- Closes the right side of a benchtop laboratory cabinet, and comes off for service.
- Datum: the cabinet's front face y 0, bench z 0.
- The top cover comes down over it: the inner faces of its front and rear flanges are at y 2 and y 302, and its underside is at z 543. The sheet panels round it are powder coated, the post behind it is anodised aluminium, and bends scatter by a few tenths.
- The front and rear panels end at z 15.
- A window of 60 × 18 mm, centred at y 89, z 366, opens into the space in front of the main plate (front face at y 120), from which the fan draws air.
- M4 threads behind it: in a solid post at y 17, z 50, 146, 261 and 450; in the rear panel's flange at y 285, z 50, 254 and 494.
- Mains inside: the rear panel has an earth stud, and this panel is bonded to it through its screws, whose seats stay free of coating.
- It carries no load but its own weight and a push by hand.
- Xylene vapour inside; wiped with cleaner outside.
- Yearly need: 150.

A flat panel is enough here, because posts and flanges behind it already stiffen the corners. I cut it by laser from 2 mm steel and powder coat it; it needs no bend and no tool of its own. The outer face is masked round each screw hole, 8 mm across, before coating: the 7.6 mm heads then bear on bare steel, and the three rear screws bond the panel to the earthed rear panel.

It is 299 mm wide between flanges 300 mm apart. The 0.5 mm at each upright edge takes up the coating and the bends' scatter, so the top cover still goes down over it. It reaches from z 15, level with the other panels, to z 543, with top corners of 4 mm radius.

Seven 4.5 mm holes match the M4 threads, so a technician can take the panel off with one key. A window of 60 × 18 mm with 4 mm corners is cut at y 89, z 366.

CAD program (OpenSCAD, mm):

```openscad
// Right side.

$fn = 96;

DEPTH = 304;
HEIGHT = 545;
SKIN = 2;  // painted steel panels
SKIRT_Z = 15;
SKIRT_RADIUS = 1;
TOP_RADIUS = 4;
SIDE_PLAY = 0.5;  // at each upright edge of a side panel, so that the coated top cover goes down over it
POST_Y = 17;
HINGE_Z = [261, 450];
FRONT_SCREW_Z = concat([50, 146], HINGE_Z);
REAR_SCREW_Y = 285;
REAR_SCREW_Z = [50, 254, 494];
SIDE_WINDOW = [89, 366, 60, 18];  // y, z, length, height
WINDOW_RADIUS = 4;
CLEAR_4 = 4.5;

near = SKIN + SIDE_PLAY;
far = DEPTH - SKIN - SIDE_PLAY;
top = HEIGHT - SKIN;

module outline() {
    hull() {
        for (y = [near + SKIRT_RADIUS, far - SKIRT_RADIUS])
            translate([y, SKIRT_Z + SKIRT_RADIUS]) circle(SKIRT_RADIUS);
        for (y = [near + TOP_RADIUS, far - TOP_RADIUS])
            translate([y, top - TOP_RADIUS]) circle(TOP_RADIUS);
    }
}

module screw_holes() {
    for (z = FRONT_SCREW_Z)
        translate([POST_Y, z]) circle(d = CLEAR_4);
    for (z = REAR_SCREW_Z)
        translate([REAR_SCREW_Y, z]) circle(d = CLEAR_4);
}

module window() {
    translate([SIDE_WINDOW[0], SIDE_WINDOW[1]])
        offset(r = WINDOW_RADIUS) offset(delta = -WINDOW_RADIUS)
            square([SIDE_WINDOW[2], SIDE_WINDOW[3]], center = true);
}

// The profile is drawn in y and z
rotate([90, 0, 90])
    linear_extrude(SKIN)
        difference() {
            outline();
            screw_holes();
            window();
        }
```
